On a ride-on show chair, a launcher stands on a shelf that overhangs the base. Two beams under the shelf lead its load into legs; this is the rear one. Positions are measured sideways from the machine's centre.

- Legs: 15.9 mm square aluminium bar, tapped M6, at 295.8 and 484 mm. They will be cut to suit the beam's height.
- Shelf: 4.76 mm aluminium plate, lying on top of the beam from 355 mm outward.
- Posts of 12.7 mm square bar, tapped M6, stand on the shelf at 586 and 682 mm and must be clamped through it.
- Worst load: a push against a door frame, which bends this beam by 32 N m between the outer leg and the first post.
- Sideways give at the launcher should be small.
- Indoor use; one a year.

Stiffness counts more than strength here, so I set a rectangular tube on edge: 15.875 × 38.1 mm with 1.5 mm walls, in 6061-T6. Lying flat, the same tube would be only a quarter as stiff. It is sawn to 410 mm, which leaves 12 mm beyond the centres of the outermost holes.

A screw through a hollow tube would crush it. Each of the four places therefore has a 10.2 mm hole in the top wall and a 6.6 mm hole in the bottom one. A 10 mm sleeve drops in from above, stands on the lower wall and takes the M6 clamping force.

The worst section is at the outer leg, where both holes weaken the tube: 32 N m over about 920 mm³ gives 35 MPa, far below the alloy's yield of about 275 MPa.

The model, in CadQuery:

```python
"""Rear bearer."""

import math
import cadquery as cq

BAR_L = 15.875
ALU_WALL = 1.5
CLEAR = {2.9: 3.2, 3: 3.4, 3.5: 3.9, 4: 4.5, 5: 5.5, 6: 6.6, 8: 9, 10: 11}
FRAME_SLEEVE_D = 10
GRID = 195
STAND_TUBE_AT, BEARERS_AT, SHELF_LEG_AT = 484, (20, 88), -88  # in the chair's frame: the stand's legs are bolted through tubes
INNER_LEGS, OUTER_LEGS = [(x, x + GRID * math.sqrt(2)) for x in BEARERS_AT], [(x, STAND_TUBE_AT) for x in (*BEARERS_AT, SHELF_LEG_AT)]
BEARER_H = 38.1
BEARER_END = 12
PAN_AT = (46, 634, 647)
DECK_POST_Y = 48
BOTH = (-1, 1)

DECK_POSTS_AT = [(x - PAN_AT[0], s * DECK_POST_Y) for x in BEARERS_AT for s in BOTH]
SHELF_POSTS = [(PAN_AT[0] + x, PAN_AT[1] + y) for x, y in DECK_POSTS_AT]
BEARER_HOLES = [[y for u, y in INNER_LEGS + OUTER_LEGS + SHELF_POSTS if u == x] for x in BEARERS_AT]
along = BEARER_HOLES[0]

top = BEARER_H / 2
holes = cq.Workplane("XY").pushPoints([(x, 0) for x in along])
tube = (
    cq.Workplane("YZ", origin=(min(along) - BEARER_END, 0, 0))
    .rect(BAR_L, BEARER_H)
    .rect(BAR_L - 2 * ALU_WALL, BEARER_H - 2 * ALU_WALL)
    .extrude(max(along) - min(along) + 2 * BEARER_END)
    .cut(holes.circle((FRAME_SLEEVE_D + 0.2) / 2).extrude(top))
    .cut(cq.Workplane("XY").pushPoints([(x, 0) for x in along]).circle(CLEAR[6] / 2).extrude(-top))
)

result = tube
```
